Four of these per slide, 6,000 a year, turn 4 mm balls from a loaded row back into a return bore. The datum is midway between the two ways, on the slider's end face; y points outward to the loaded row, x away from the slider.

- **Ways:** loaded row at y 4, 4.7 mm return bore at y −4. A separate half-round guide, radius 3.04 and 5.88 mm high, is pressed in as the turn's inner wall.
- **Fixed track:** face at y 4.5, with a groove of about 2 mm radius round the row; balls must be lifted out of it.
- **Slider's end:** M2 threads at y 0, z ±5.2; holes 2.05 × 2.5 mm at y −3.8, z ±4.6.
- **Retaining wire:** 0.8 mm, crosses at x 9.2 and hooks back at y −6 to x 5; it must not swing.
- **Room:** floor at z −9; a 48 mm nut flange, 40 mm over its flats, centred at y −19.5, z 25.5.

Balls slide through it in grease, and 6,000 a year pay for a tool, so it is moulded in acetal. It is symmetric about the row's height, so one moulding fits all four corners.

The body is 8 mm thick. It is 15 mm high at the outer side and narrows to 6.4 mm inward, which keeps it about 0.7 mm clear of the nut's round flange. The balls' way is 4.7 mm wide on a 4 mm radius, in line with the return bore.

A 3.4 mm scoop reaches into the track's groove with about 0.3 mm to spare and lifts the balls out. Two 1.85 mm pegs locate the piece; three crush ribs on each take up the play in its hole, so the ways meet without a step.

On the outer face, two ribs 1 mm apart keep the wire from swinging, and a 1 mm hole takes its hook.

CAD program (CadQuery, mm):

```python
"""Turnaround."""

import cadquery as cq

CLEAR = {2: 2.2, 2.5: 2.9, 3: 3.4, 4: 4.5, 5: 5.5}  # clearance drills
DRAFT = 1
TURN_R, WAY_D = 4, 4.7  # centre line of the ball turn, bore of the return way
TURN_T, TURN_H, TURN_IN, TURN_OUT = 8, 15, 8, 4.1  # turnaround
TURN_TIP_H, TURN_SHOULDER = 6.4, 2.5
TURN_SCREW_Z = 5.2
PEG_D, PEG_L, PEG_EDGE, PEG_Y, PEG_Z = 1.85, 2, 0.3, -3.8, 4.6  # two pegs locate a turnaround beside its return bore
PEG_HOLE_D = 2.05
PEG_RIBS, PEG_RIB_R, PEG_RIB_L, PEG_GRIP = 3, 0.3, 1.4, 0.08  # crush ribs centre each peg in its hole
SCOOP_D, SCOOP_START = 3.4, 3.3  # reaches into the raceway and lifts the balls out
HOOK_Y, HOOK_HOLE_D, HOOK_HOLE_DEPTH = -6, 1, 3.5
FORK_L, FORK_T, FORK_H, FORK_Y = 8, 1.2, 2, -0.3  # two ribs hold the retainer's leg, so that the wire cannot swing
GUIDE_R = 3
GUIDE_H = 5.8


def turn_pocket():
    """The balls' way and the seat of the return guide, about the centre of the turn."""
    return (
        cq.Workplane("XZ")
        .moveTo(0, -GUIDE_H / 2)
        .lineTo(GUIDE_R, -GUIDE_H / 2)
        .lineTo(GUIDE_R, -WAY_D / 2)
        .lineTo(TURN_R, -WAY_D / 2)
        .threePointArc((TURN_R + WAY_D / 2, 0), (TURN_R, WAY_D / 2))
        .lineTo(GUIDE_R, WAY_D / 2)
        .lineTo(GUIDE_R, GUIDE_H / 2)
        .lineTo(0, GUIDE_H / 2)
        .close()
        .revolve(360, (0, 0, 0), (0, 1, 0))
    )


section = [(-TURN_IN, -TURN_TIP_H / 2), (-TURN_SHOULDER, -TURN_H / 2), (TURN_OUT, -TURN_H / 2),
           (TURN_OUT, TURN_H / 2), (-TURN_SHOULDER, TURN_H / 2), (-TURN_IN, TURN_TIP_H / 2)]
pocket = turn_pocket()
base = cq.Workplane("YZ")
top = cq.Workplane("YZ", origin=(TURN_T, 0, 0))

turnaround = (
    cq.Workplane("YZ")
    .polyline(section)
    .close()
    .extrude(TURN_T, taper=DRAFT)
    .copyWorkplane(cq.Workplane("YZ", origin=(SCOOP_START, 0, 0)))
    .center(TURN_R, 0)
    .circle(SCOOP_D / 2)
    .extrude(TURN_T - SCOOP_START, taper=DRAFT)
    .copyWorkplane(top)
    .pushPoints([(FORK_Y, k * (HOOK_HOLE_D + FORK_T) / 2) for k in (-1, 1)])
    .rect(FORK_L, FORK_T)
    .extrude(FORK_H)
    .copyWorkplane(base)
    .pushPoints([(PEG_Y, -PEG_Z), (PEG_Y, PEG_Z)])
    .circle(PEG_D / 2)
    .extrude(-PEG_L)
    .faces("<X")
    .edges()
    .chamfer(PEG_EDGE)
)

rib = cq.Solid.makeCone(2 * PEG_RIB_R / 3, PEG_RIB_R, PEG_RIB_L, cq.Vector(0, 0, -PEG_RIB_L), cq.Vector(0, 0, 1))
for z in (-PEG_Z, PEG_Z):
    ribs = (
        cq.Workplane("YZ", origin=(0, PEG_Y, z))
        .polarArray((PEG_HOLE_D + PEG_GRIP) / 2 - PEG_RIB_R, 0, 360, PEG_RIBS)
        .eachpoint(lambda loc: rib.moved(loc), True)
    )
    turnaround = turnaround.union(ribs)

result = (
    turnaround.cut(pocket)
    .copyWorkplane(base)
    .pushPoints([(0, k * TURN_SCREW_Z) for k in (-1, 1)])
    .circle(CLEAR[2] / 2)
    .cutBlind(TURN_T)
    .copyWorkplane(top)
    .center(HOOK_Y, 0)
    .circle(HOOK_HOLE_D / 2)
    .cutBlind(-HOOK_HOLE_DEPTH)
)
```
